Users of a syringe pump need a movable stop, so that the pusher can't drive a plunger into the end of a small or glass syringe.

- The stop sits on a hardened guide rod, 5.97 mm in diameter, whose ends can't be reached once the pump is built.
- The pusher meets it with a 10 mm bronze flange round the rod. Rated thrust is 160 N; a stalled drive can reach about 620 N.
- It is set anywhere along the rod with a common hand tool, from the rear, and must not turn loose in use.
- When not needed it parks against the syringe holder. At the end of travel 9.5 mm of length remains there, in a cut-out of 7.2 mm radius about the rod's axis, open below and to the rear.
- The deck is 10 mm below the rod's axis.
- Saline and solvents drip on it.
- 1,500 a year.

A plain ring with one set screw does this job and fits the parking space. It is turned from 303 stainless, which machines freely and stands the drips if they are wiped off, then tumbled and passivated. Saline left to dry on it can pit it.

The ring is 12 mm across, so it covers the pusher's 10 mm flange and clears the cut-out by 1.2 mm. A set screw 4 mm long stands 1 mm proud, so it is parked facing the rear, where the cut-out is open; turned toward the edge, it would catch, as its rim reaches 7.27 mm from the rod's axis. It is 8 mm wide, which leaves 1.5 mm when parked at the end of travel. The bore is reamed to 6 mm for a close slide on the rod, with small lead-ins.

One M4 cross thread takes the set screw. The wall is 3 mm thick there, a little over four turns. Outer edges are chamfered 0.5 mm for the fingers.

The ring itself is far stronger than the load. The grip of one screw on a hardened rod is the doubt, and it must be tested at 160 N and at a stall.

CAD program (OpenSCAD, mm):

```openscad
// Stop collar.
//
// Origin: its middle. z runs along the rod, -x to the rear, where the set screw goes in, and +y down to the deck.

$fn = 96;

LEAD_IN = 0.3;
ROD_BORE = 6;
COLLAR_D = 12;  // DIN 705 A6, on the rear rod
COLLAR_W = 8;
CHAMFER = 0.5;
SCREW_D = 4;
eps = 0.01;

// The room of a through hole with a lead-in at each end.
module through(d, length) {
    r = d / 2;
    rotate_extrude()
        polygon([
            [0, eps],
            [r + LEAD_IN, eps],
            [r + LEAD_IN, 0],
            [r, -LEAD_IN],
            [r, LEAD_IN - length],
            [r + LEAD_IN, -length],
            [r + LEAD_IN, -length - eps],
            [0, -length - eps]
        ]);
}

module collar() {
    difference() {
        hull() {
            cylinder(d = COLLAR_D, h = COLLAR_W - 2 * CHAMFER, center = true);
            cylinder(d = COLLAR_D - 2 * CHAMFER, h = COLLAR_W, center = true);
        }
        translate([0, 0, COLLAR_W / 2])
            through(ROD_BORE, COLLAR_W);
        rotate([0, -90, 0])
            cylinder(d = SCREW_D, h = COLLAR_D);
    }
}

collar();
```
